- Front half of a sealed loudspeaker box in a robot's chest; it holds the woofer and hangs the box on the frame.
- Datum: the robot's vertical axis and the floor, in mm.
- Frame: flat steel faces 115 ahead of the axis, with M4 nuts 106 to either side, at heights 284 and 362.
- Woofer: centre 323 high, facing forward. Basket 78 across, square flange 90 wide, four holes on a 76 square, 480 g.
- Foam ring under its flange: 89 outside, 80 inside, 1.5 thick, to be squeezed to 1.
- Rear half of the box: an open cup 112 square with 14 mm corners, joined airtight on the plane 115 ahead.
- In front of the woofer, the chest's inner wall lies 163 or more ahead of the axis.
- Dry; shocks of about 8 g when a wheel drops off a sill.
- 3,000 needed yearly.

Air-tightness and one flat mounting plane shape this part. It is an ABS moulding with 2.8 mm walls: a square cup whose baffle lies 150 mm ahead of the axis, which leaves 10 mm between the woofer's 3 mm flange and the chest wall.

The cup's flange, 230 × 120 mm, reaches sideways over the frame and takes four M4 screws. At 8 g the woofer and the two halves of the box, 0.48 + 0.23 kg, pull with 0.71 × 9.81 × 8 = 56 N, or about 14 N a screw. Straight ahead, with 50 mm from the screws to the cup, that bends each side of the flange with 28 × 50 / (120 × 2.8² / 6) = 9 MPa. ABS bears about 40, so it needs no ribs.

The foam ring lies in a seat 1 mm deep. The woofer's flange comes down on the plastic and squeezes the ring to exactly that. The woofer's screws go into blind bosses behind the baffle, so no hole leaks into the box.

On the back a ridge 2 mm high surrounds the rear cup with 0.15 mm of play and holds it in place for ultrasonic welding. Inside it a pointed ridge runs all round under the middle of the cup's rim, 0.5 mm high, 1 mm wide at its foot and 0.1 mm at its tip. It melts first and closes the joint; a rim on a flat face can't be relied on to weld airtight. The cup narrows toward the baffle for draft.

The part in CadQuery (millimetres):

```python
"""Speaker front."""

import cadquery as cq

WALL = 2.8
PILOT = {2.9: 2.3, 3.5: 2.8, 4.2: 3.3}  # holes for thread-forming screws
CLEAR = {2.9: 3.4, 3: 3.4, 3.5: 4, 4: 4.5, 4.2: 4.7, 6: 6.4}
GRILLE_Z = 323
FLANGE_Y = 115
FLANGE_X = 106
SPEAKER_ZS = (284, 362)
BAFFLE_Y = 150
BOX = 112
WOOFER_D = 78
WOOFER_SCREW = 38
GASKET = (89, 80, 1.5)
GASKET_SQUEEZED = 1
MELT_H, MELT_FOOT, MELT_TIP = 0.5, 1, 0.1  # the ridge that melts in welding: its height, and its width at foot and tip


def plane_at(y):
    """A workplane on the speaker's axis that looks to the front (-y)."""
    return cq.Workplane("XZ", origin=(0, y, GRILLE_Z))


def tablet(w, h, r):
    """A rectangle with round corners."""
    return cq.Sketch().rect(w, h).vertices().fillet(r)


def across(face, y0, y1, other=None):
    """An outline in (x, z) drawn along y, or blended into another one."""
    if other is None:
        return plane_at(y0).placeSketch(face).extrude(y0 - y1)
    end = other.moved(cq.Location(cq.Vector(0, 0, y0 - y1)))
    return plane_at(y0).placeSketch(face, end).loft(ruled=True)


def speaker_cup(y0, y1, share):
    """The speaker box from its joint y0 to its end y1: outside (share 0) or inside (share 1)."""
    size = BOX - 2 * WALL * share
    end = size - (y0 - y1) / 20
    return across(
        tablet(size, size, 14 - WALL * share),
        y0 + share,
        y1 + WALL * share,
        tablet(end, end, 13 - WALL * share),
    )


def rim_middle(grow):
    """The outline along the middle of the rear cup's rim, larger by that much."""
    size = BOX - WALL + grow
    return tablet(size, size, 14 + (grow - WALL) / 2)


front = (
    speaker_cup(-FLANGE_Y, -BAFFLE_Y, 0)
    .union(across(tablet(2 * FLANGE_X + 18, BOX + 8, 10), -FLANGE_Y - WALL, -FLANGE_Y))
    .cut(speaker_cup(-FLANGE_Y, -BAFFLE_Y, 1))
)

# woofer screw posts
posts = (
    plane_at(10 - BAFFLE_Y)
    .rarray(2 * WOOFER_SCREW, 2 * WOOFER_SCREW, 2, 2)
    .circle(6.4 / 2)
    .extrude(9, taper=-1)
)
front = front.union(posts)

# locates the back for welding
locator = across(tablet(BOX + 3.3, BOX + 3.3, 15.6), -FLANGE_Y, 2 - FLANGE_Y).cut(
    across(tablet(BOX + 0.3, BOX + 0.3, 14.1), -FLANGE_Y, 2 - FLANGE_Y)
)
front = front.union(locator)

outer, inner = (
    across(rim_middle(side * MELT_FOOT), -FLANGE_Y, MELT_H - FLANGE_Y, rim_middle(side * MELT_TIP))
    for side in (1, -1)
)
front = front.union(outer.cut(inner))  # melts under the back's rim and seals the joint

pilots = (
    plane_at(-BAFFLE_Y)
    .rarray(2 * WOOFER_SCREW, 2 * WOOFER_SCREW, 2, 2)
    .circle(PILOT[2.9] / 2)
    .extrude(-8)
)
opening = plane_at(-BAFFLE_Y).circle((WOOFER_D + 1) / 2).extrude(-5)
gasket_seat = plane_at(-BAFFLE_Y).circle((GASKET[0] + 0.6) / 2).extrude(-GASKET_SQUEEZED)
flange_holes = (
    plane_at(-FLANGE_Y)
    .pushPoints([(x, z - GRILLE_Z) for x in (-FLANGE_X, FLANGE_X) for z in SPEAKER_ZS])
    .circle(CLEAR[4] / 2)
    .extrude(WALL)
)

result = front.cut(pilots).cut(opening).cut(gasket_seat).cut(flange_holes)
```
